Two carriages on one beam each carry a 10 kg tool, pulled by a belt with up to 244 N; 600 a year, closing to 115 mm between centres. From the carriage's centre and lowest face, the beam's ridges reach z 10.5, with 6 mm rods at y ±28, z 4.5. Four rollers, 17 x 8 mm on M5 axles, stand at x ±33, y ±38.5, z 4.5, those on the belt clamps' side on eccentrics centred there (10 mm shank, 17 mm flange). Two belt clamps slide lengthwise against a face at z 11.5, centred at x ±30, y 9.5 on one carriage, -9.5 on the other; each hangs on M3 screws with 7 mm washers at x ±27.5 and ±42.5, 6.75 mm either side of its middle, and moves 2 mm either way. A tongue on top of each clamp, 5 mm wide and 6 high, reaches from x ±24 to ±37. Felt wipers 5 mm thick rub on the rods at x ±48.5. Each end face takes a 6 mm polyurethane buffer on an M3 stud, at z 4.5, y -44 on the +x end and 44 on the other, which stands out 3 mm. Two M3 screws at x ±3, z 4.5 hold a sensor flag, on the clamps' side of one carriage and on the opposite side of the other. Tools bolt on with M5 at x 0 and ±46, y ±46.5, or at x ±22, y ±27.

The tool pattern is 92 mm long, so 110 mm is enough and leaves room to close to 115: the buffers touch at 113. I mill the carriage from 6061-T6 plate, 104 mm wide and 24.5 high.

A tunnel 63.6 mm wide and 11.5 high clears the rods by 0.8 mm and the ridges by 1 mm. Its ceiling is also the clamps' sliding face. The rollers sit in 20 mm pockets beside it, and narrow cross slots near the ends take wipers.

The middle of the top is 2 mm lower, and the M3 heads sink into slots there, below the tool. The slots let a clamp move 2.1 mm either way. A groove above each clamp guides it, and an M4 thread in the end face takes a screw that pushes it.

Both guide grooves and their set screws lie on one side of the centre line. Turned half round, the same part holds the other belt. A third row of screw slots, on the other side, is spare.

The model, in CadQuery:

```python
"""Carriage. The belt clamps and the eccentrics lie on the +Y side."""

import cadquery as cq

BOTH = (-1, 1)
CLEARANCE = {3: 3.4, 4: 4.5, 5: 5.5, 6: 6.6}
ROD_Y = 28
BELT_Y = 9.5
BUFFER_SEAT = (7.4, 4)
BUFFER_STUD = 5
CARRIAGE_L = 110
CARRIAGE_W = 104
CARRIAGE_H = 24.5
CARRIAGE_EDGE = 1
CARRIAGE_CORNER = 1.5
RECESS_W, RECESS_DEPTH, NOTCH_DEPTH, NOTCH_R = 40, 2, 4.5, 3
TUNNEL_W, TUNNEL_H = 63.6, 11.5
OUTER_HOLES = [(x, y) for x in (-46, 0, 46) for y in (-46.5, 46.5)]
INNER_HOLES = [(x, y) for x in (-22, 22) for y in (-27, 27)]
MOUNT_DEPTH = 10
FLAG_PITCH, FLAG_HOLE_Z, SMALL_THREAD = 6, 4.5, 7
CARRIAGE_BUFFER = (-44, 4.5)  # one on each end, so that those of the two carriages pass each other
ROLLER_X = 33
ROLLER_REACH = 10.5
ROLLER_Y = ROD_Y + ROLLER_REACH
ROLLER_POCKET = 20
ECCENTRIC_WELL = (20, 4.5)
ECCENTRIC_D = 10
WIPER_X = 48.5
WIPER_T = 5
WIPER_Y = (29.6, 35.5)
LOCK_AT = 35
LOCK_PITCH = (15, 13.5)
LOCK_TRAVEL = 4
LOCK_SEAT = (7.2, 3.8)
CLAMP_AT = 30
TONGUE, TONGUE_W, TONGUE_H, TONGUE_PLAY = (-6, 7), 5, 6, 0.2
TENSION_Z = 15.5
LOCK_HOLES = [(LOCK_AT - CLAMP_AT + x * LOCK_PITCH[0] / 2, y * LOCK_PITCH[1] / 2) for x in BOTH for y in BOTH]
LOCK_SCREWS = [(end * (CLAMP_AT + x), BELT_Y + y) for end in BOTH for x, y in LOCK_HOLES]
LOCK_SLOTS = LOCK_SCREWS + [(x, -y) for x, y in LOCK_SCREWS if y > BELT_Y]
TONGUE_SLOT_L, TONGUE_SLOT_DEPTH = TONGUE[1] - TONGUE[0] + LOCK_TRAVEL + TONGUE_W + TONGUE_PLAY, TONGUE_H + 0.5
TONGUE_SLOTS = [(end * (CLAMP_AT + sum(TONGUE) / 2), BELT_Y) for end in BOTH]


floor, length, width = CARRIAGE_H - RECESS_DEPTH, CARRIAGE_L / 2, CARRIAGE_W / 2
notches = (
    cq.Workplane("XY")
    .pushPoints([(end * length, 0) for end in BOTH])
    .rect(2 * NOTCH_DEPTH, RECESS_W)
    .extrude(CARRIAGE_H)
    .edges("|Z")
    .fillet(NOTCH_R)
)
recess = cq.Workplane("XY", origin=(0, 0, floor)).rect(CARRIAGE_L, RECESS_W).extrude(RECESS_DEPTH)
carriage = (
    cq.Workplane("XY")
    .rect(CARRIAGE_L, CARRIAGE_W)
    .extrude(CARRIAGE_H)
    .edges("|Z")
    .chamfer(CARRIAGE_CORNER)
    .cut(notches)
    .cut(recess)
    .faces(">Z")
    .edges()
    .chamfer(CARRIAGE_EDGE)
)

# Tunnel over the ridges, with pockets for rollers and wipers
tunnel = (
    cq.Workplane("XY")
    .rect(CARRIAGE_L, TUNNEL_W)
    .extrude(TUNNEL_H)
    .rarray(2 * ROLLER_X, 2 * ROLLER_Y, 2, 2)
    .circle(ROLLER_POCKET / 2)
    .extrude(TUNNEL_H)
    .pushPoints([(end * WIPER_X, 0) for end in BOTH])
    .slot2D(2 * WIPER_Y[1] + WIPER_T, WIPER_T, 90)
    .extrude(TUNNEL_H)
)
carriage = (
    carriage.cut(tunnel)
    .copyWorkplane(cq.Workplane("XY", origin=(0, 0, CARRIAGE_H)))
    .pushPoints(OUTER_HOLES)
    .hole(5, MOUNT_DEPTH)
    .pushPoints(INNER_HOLES + [(end * ROLLER_X, -ROLLER_Y) for end in BOTH])
    .hole(5)
    .pushPoints([(end * ROLLER_X, ROLLER_Y) for end in BOTH])
    .cboreHole(ECCENTRIC_D, ECCENTRIC_WELL[0], ECCENTRIC_WELL[1])
)

# Slots for the lock screws and their washers; the third row is spare
for slot, depth in (LOCK_SEAT, (CLEARANCE[3], floor - TUNNEL_H)):
    carriage = (
        carriage.copyWorkplane(cq.Workplane("XY", origin=(0, 0, floor)))
        .pushPoints(LOCK_SLOTS)
        .slot2D(LOCK_TRAVEL + slot, slot)
        .cutBlind(-depth)
    )
carriage = (
    carriage.copyWorkplane(cq.Workplane("XY", origin=(0, 0, TUNNEL_H)))
    .pushPoints(TONGUE_SLOTS)
    .slot2D(TONGUE_SLOT_L, TONGUE_W + TONGUE_PLAY)
    .cutBlind(TONGUE_SLOT_DEPTH)
)

for end in BOTH:
    end_plane = cq.Plane((end * length, 0, 0), (0, end, 0), (end, 0, 0))
    side_plane = cq.Plane((0, end * width, FLAG_HOLE_Z), (1, 0, 0), (0, end, 0))
    carriage = (
        carriage.copyWorkplane(cq.Workplane(end_plane))
        .pushPoints([(end * BELT_Y, TENSION_Z)])
        .hole(4, length - CLAMP_AT - TONGUE[1])
        .pushPoints([CARRIAGE_BUFFER])
        .cboreHole(3, BUFFER_SEAT[0], BUFFER_SEAT[1], BUFFER_SEAT[1] + BUFFER_STUD + 1)
        .copyWorkplane(cq.Workplane(side_plane))
        .pushPoints([(x * FLAG_PITCH / 2, 0) for x in BOTH])
        .hole(3, SMALL_THREAD)
    )

result = carriage
```
